Design the upper closure of a single-acting lift cylinder. It guides and seals the plunger and stops it at the top. Datum: the barrel's top face.

- Barrel: 50 mm bore, 60 mm outside, with an M54 × 1.5 thread in its top 20 mm.
- Plunger: 40 mm, hardened and chromed. Its collar, 48 mm across, must meet the head 40 mm below the datum.
- A bleed hole of 5 mm enters the barrel 44 mm below the datum and must stay open.
- Seals: rod seal 40 × 48 × 6.3, pressed-in wiper 40 × 48 × 5, O-ring 47 × 2 against the bore.
- The load comes down to 50 mm above the datum. Keep within 35 mm of the axis.
- Pressure: up to 130 bar, also against the top stop. Side load is small.
- It must come off for new seals with hand tools.
- 300 a year.

Cast iron slides well on chrome in oil, so the head guides the plunger itself and needs no bush. Continuously cast bar is dense enough for 130 bar, and everything is turned but the two spanner holes, which are drilled.

A 49.9 mm spigot reaches 40 mm into the barrel and forms the stop. It ends 1.5 mm above the edge of the bleed hole. The O-ring sits near its lower end, so the thread stays out of the pressure.

At the top stop the pressure acts on the whole 50 mm bore: 13 N/mm² × 1,963 mm² = 25.5 kN. About 15 mm of M54 thread, counted at half its cylinder, bears 20 MPa.

The bore is 40.08 mm and guides over 45 mm below the rod seal. The seal's groove is 7 mm wide, and the wiper's seat is open at the top.

The 60 mm collar above the barrel is 26 mm high. Two 5.1 mm holes in its side take a pin spanner. They lie between seal groove and wiper seat, where the wall is thickest.

The model, in CadQuery:

```python
"""Cylinder head, upright on the z axis; the datum, the barrel's top face, lies at z = 440."""

import cadquery as cq

BARREL_D = 60
BARREL_Z = (128, 440)
HEAD_DEPTH = 40

GLAND_THREAD = 54
GLAND_THREAD_Z = BARREL_Z[1] - 20
RELIEF_D = GLAND_THREAD - 2.4
HEAD_FOOT = BARREL_Z[1] - HEAD_DEPTH
GLAND_TOP = BARREL_Z[1] + 26
ROD_SEAL_Z, WIPER_Z, GLAND_RING_Z = BARREL_Z[1] + 5, GLAND_TOP - 5, HEAD_FOOT + 8
CYLINDER_HEAD = [
    (20.04, HEAD_FOOT + 0.5), (20.04 + 0.5, HEAD_FOOT),
    (24.95 - 1, HEAD_FOOT), (24.95, HEAD_FOOT + 1),
    (24.95, GLAND_RING_Z - 1.4), (23.45, GLAND_RING_Z - 1.4),
    (23.45, GLAND_RING_Z + 1.4), (24.95, GLAND_RING_Z + 1.4),
    (24.95, GLAND_THREAD_Z),
    (GLAND_THREAD / 2 - 1, GLAND_THREAD_Z), (GLAND_THREAD / 2, GLAND_THREAD_Z + 1),
    (GLAND_THREAD / 2, BARREL_Z[1] - 4), (RELIEF_D / 2, BARREL_Z[1] - 4),
    (RELIEF_D / 2, BARREL_Z[1]),
    (BARREL_D / 2 - 0.5, BARREL_Z[1]), (BARREL_D / 2, BARREL_Z[1] + 0.5),
    (BARREL_D / 2, GLAND_TOP - 1), (BARREL_D / 2 - 1, GLAND_TOP),
    (24 + 0.5, GLAND_TOP), (24, GLAND_TOP - 0.5),
    (24, WIPER_Z), (20.04, WIPER_Z),
    (20.04, ROD_SEAL_Z + 7), (24, ROD_SEAL_Z + 7),
    (24, ROD_SEAL_Z), (20.04, ROD_SEAL_Z),
]
SPANNER_Z = BARREL_Z[1] + 17

head = cq.Workplane("XZ").polyline(CYLINDER_HEAD).close().revolve(360, (0, 0), (0, 1))

# for a pin spanner
spanner_hole = (
    cq.Workplane("YZ", origin=(BARREL_D / 2 - 4, 0, SPANNER_Z))
    .circle(5.1 / 2)
    .extrude(4)
)
head = head.cut(spanner_hole).cut(spanner_hole.mirror("YZ"))

result = head
```
